The tilting head of a benchtop welding positioner swings slowly through 90° on two steel journals, each 24.9 mm in diameter. Design the plain greased bearing that carries one journal in a 4 mm sheet upright, which has a 38.1 mm hole, three evenly spaced M4 threads 26.5 mm from the hole's centre, and a round crown of 46 mm radius about it.

Measure from the upright's outer face. A 64 mm disc turns with the journal, its inner face 7.3 mm outside that datum at the locating pivot. A flat gear face turns 21 mm inside it. Between them, these two faces and your part must limit the head's side play to about 0.5 mm. The journals are welded on and may lean by 0.3°. The radial load is about 1.5 kN in use, and 6.5 kN if the head is wound hard into its stop. Dust is present; 600 are needed a year.

Cast iron runs well against a greased steel journal, and continuous-cast bar lets the sleeve and bore be turned in one chucking, so they are concentric.

The bore is 25 mm over a land only 14 mm long, then opens to 26 mm. With 0.1 mm of play, the journal can lean by 0.1 / 14 = 0.4° before it binds. The land reaches 7 mm to each side of the upright's outer face, so the load passes almost straight into the sheet. At 6.5 kN the pressure is 6,500 / (25 × 14) = 19 MPa.

The sleeve ends 20.8 mm inside the datum and the flange 7 mm outside. That leaves gaps of 0.2 and 0.3 mm, the 0.5 mm of side play asked for. Three M4 screws hold the 66 mm flange. Their counterbores are 4.2 mm deep, which sinks the 4 mm heads below the turning disc.

The model, in build123d:

```python
"""Pivot ring."""

from build123d import *

CLEAR = {3: 3.4, 4: 4.5, 5: 5.5, 6: 6.6, 8: 9, 10: 11}  # ISO 273 medium
COUNTERBORE = {4: 8, 5: 10, 6: 11, 8: 14}
RING_D, RING_T, SLEEVE_D, SLEEVE_LENGTH, RING_SCREW_R = 66, 7, 38, 20.8, 26.5
RING_LAND, RING_RELIEF = 14, 26  # a short land lets a welded trunnion lean by 0.4 degrees
JOURNAL = 25
UP = (Align.CENTER, Align.CENTER, Align.MIN)


def facing(origin, way, x_dir=None):
    """A place whose z axis points that way."""
    return Plane(origin, x_dir=x_dir, z_dir=way).location


def boss(d, start, end, mode=Mode.ADD):
    way = Vector(end) - Vector(start)
    with Locations(facing(start, way)):
        Cylinder(d / 2, way.length, align=UP, mode=mode)


def hole(d, start, end):
    boss(d, start, end, Mode.SUBTRACT)


def outline(*corners):
    """A sketch through corners (x, y), or (x, y, radius) where they are rounded."""
    area = sum(a[0] * b[1] - a[1] * b[0] for a, b in zip(corners, corners[1:] + corners[:1]))
    with BuildSketch() as s:
        Polygon(*[c[:2] for c in corners][:: 1 if area > 0 else -1], align=None)
        for x, y, r in (c for c in corners if len(c) == 3):
            fillet(s.vertices().sort_by_distance((x, y, 0))[0], r)
    return s.sketch


def stepped(start, *steps, c=0.5, inside=False):
    """A turned contour [(diameter, z)] from start through steps (diameter, to z), with a chamfer c on each corner that stands out."""
    sign, points, z = -1 if inside else 1, [], start
    for i, (d, end) in enumerate(steps):
        before, after = (sign * (d - steps[k][0]) if 0 <= k < len(steps) else 9 for k in (i - 1, i + 1))
        a, b = (min(c, rise / 4) for rise in (before, after))
        points += [(d - sign * 2 * a, z), (d, z + a)] if before > 0 else [(d, z)]
        points += [(d, end - b), (d - sign * 2 * b, end)] if after > 0 else [(d, end)]
        z = end
    return points


def turned(outer, inner=None):
    """Revolves a contour about z, hollow where inner is given."""
    inner = inner or [(0, outer[0][1]), (0, outer[-1][1])]
    revolve(Plane.XZ * outline(*[(d / 2, z) for d, z in outer + inner[::-1]]), Axis.Z)


PIVOT_RING = stepped(-SLEEVE_LENGTH, (SLEEVE_D - 0.1, 0), (RING_D, RING_T)), stepped(-SLEEVE_LENGTH, (RING_RELIEF, RING_T - RING_LAND), (JOURNAL, RING_T), inside=True)
RING_SEAT = RING_T - 4.2

with BuildPart() as p:
    turned(*PIVOT_RING)
    with PolarLocations(RING_SCREW_R, 3):  # screws under the turning disc
        hole(CLEAR[4], (0, 0, 0), (0, 0, RING_T))
        hole(COUNTERBORE[4], (0, 0, RING_SEAT), (0, 0, RING_T))

result = p.part
```
